A short link joins the finger lever of a surgical punch to its pull rod.

Requirements, with the jaws shut and the lever's pivot as datum (x forward, y up):

- Lever: pin of 0.78 mm at (0, −3.8), in a slit 0.9 mm wide.
- Rod: pin of 0.88 mm at (9.8, 0), in a fork slot 0.9 mm wide.
- The rod's passage is 2.6 mm round, and the link follows the rod through it at assembly.
- Pull of about 430 N in each of 25,000 bites, and 950 N once at overload, without breaking. It pushes only lightly, when the fingers open the jaw.
- The distance between the pins varies a little from one instrument to the next, and the link has to take up the difference.
- Saline, steam at 134 °C, lubricated at cleaning.
- Yearly need: 2,000.

The two pins are √(9.8² + 3.8²) = 10.51 mm apart, which sets the nominal length. A flat strip 0.8 mm thick runs freely in both 0.9 mm slots.

The eyes are 2.4 mm across, the most that passes the 2.6 mm passage with some room. Between them the strip narrows to 1.4 mm, with 2 mm blends into the eyes. That waist is the smallest section: 950 N / 1.12 mm² = about 850 MPa, and about 380 MPa in a bite. Hard 301 strip of 1,700 MPa carries this and resists steam and saline. Stress peaks at the holes will decide the fatigue life, which has to be tested.

The outline is laser cut. The front hole is reamed to 0.9 mm. The rear one, 0.8 mm, is drilled and reamed last at the length gauged on the link's own instrument, so the jaw shuts fully whatever the other pieces add up to.

CAD program (CadQuery, mm):

```python
"""Link, laid along x: the origin is the centre of the rear eye, for the lever's pin; the rod's eye is toward +x.

The rear hole is drilled last, at the length gauged on the link's own instrument.
"""

import cadquery as cq

COUPLING = cq.Vector(0, -3.8)
FORK = cq.Vector(9.8, 0)
LINK_L = (FORK - COUPLING).Length
LINK_T = 0.8
LINK_H, LINK_EYE_R, LINK_BLEND = 1.4, 1.2, 2
LINK_PIN_D = 0.9
SHEAR_D = 0.8


link = (
    cq.Workplane("XY")
    .box(LINK_L, LINK_H, LINK_T, centered=(False, True, True))
    .union(
        cq.Workplane("XY")
        .pushPoints([(0, 0), (LINK_L, 0)])
        .circle(LINK_EYE_R)
        .extrude(LINK_T / 2, both=True)
    )
)
link = (
    link.edges("|Z")
    .edges(cq.selectors.BoxSelector((0, -LINK_H, -LINK_T), (LINK_L, LINK_H, LINK_T)))
    .fillet(LINK_BLEND)
)
link = link.faces(">Z").workplane(origin=(0, 0, 0)).hole(SHEAR_D)
link = link.faces(">Z").workplane(origin=(LINK_L, 0, 0)).hole(LINK_PIN_D)

result = link
```
